A robot arm of 240 kg bolts onto the top of a welded box stand, and this piece is the stand's upper face. Measured from its centre, four M20 bolts pass at x ±170, y ±145 mm into nuts welded below. A 12 mm round pin sits at (140, 160), and a diamond pin with a 10 mm shank and a wider head at (−130, −160). Both pins are pressed in 18 mm deep. The arm's foot covers x −215 to 205 and y ±186 mm, and is open below. The stand's walls meet the underside with their outer faces at x ±213 and y ±188 mm. The joint sees about 3 kN m of tilting and 2,450 N m of twist, or 3.8 kN m of twist in a crash. We need 1,500 a year.

The plate has to weld well, hold two pins accurately and close the open foot above it. I use S235 plate of 19.05 mm (¾ in), which takes the full 18 mm of each pin. The outline is laser cut to 442 × 392 mm. That covers the foot and stands 8 mm beyond the walls all round. The weld needs this ledge: the plate closes the box, so the walls are welded to it from outside, and a 5 mm fillet needs 5 mm of ledge and a little to spare. An outline of 430 × 380 mm would still cover the foot, but it leaves only 2 mm.

The bolts have plain 22 mm holes, since the nuts below carry the thread. The pin holes are drilled and then reamed to 11.98 and 9.98 mm, a press of 0.02 mm, because a laser-cut hole is too rough for that fit. With two different diameters the pins can't be swapped. The diamond pin's wider head rests on the plate, so it can't sink. The edges are broken by 0.4 mm for handling and paint.

The model, in CadQuery:

```python
"""Top plate."""

import cadquery as cq

PRESS = 0.02
EDGE_BREAK = 0.4  # round the plate's outline, above and below
CLEAR = {20: 22}


def corners(x, y):
    return [(x, y), (-x, y), (-x, -y), (x, -y)]


TOP_PLATE = (442, 392, 19.05)  # stands 8 beyond the walls, for the weld
PLATE_CORNER = 3
HOLD_DOWN, BASE_PINS = corners(170, 145), [(140, 160), (-130, -160)]  # a round pin and a diamond pin, which admit one position only
BASE_PIN = (12, 30)
DIAMOND_SHANK = 10


def make_top_plate():
    plate = (
        cq.Workplane("XY")
        .box(*TOP_PLATE, centered=(True, True, False))
        .edges("|Z").fillet(PLATE_CORNER)
        .faces("<Z or >Z").edges().chamfer(EDGE_BREAK)
        .faces(">Z").workplane(origin=(0, 0, 0))
        .pushPoints(HOLD_DOWN).hole(CLEAR[20])
    )
    for spot, d in zip(BASE_PINS, (BASE_PIN[0], DIAMOND_SHANK)):
        plate = (
            plate.faces(">Z").workplane(origin=(0, 0, 0))
            .pushPoints([spot]).hole(d - PRESS)
        )
    return plate


result = make_top_plate()
```
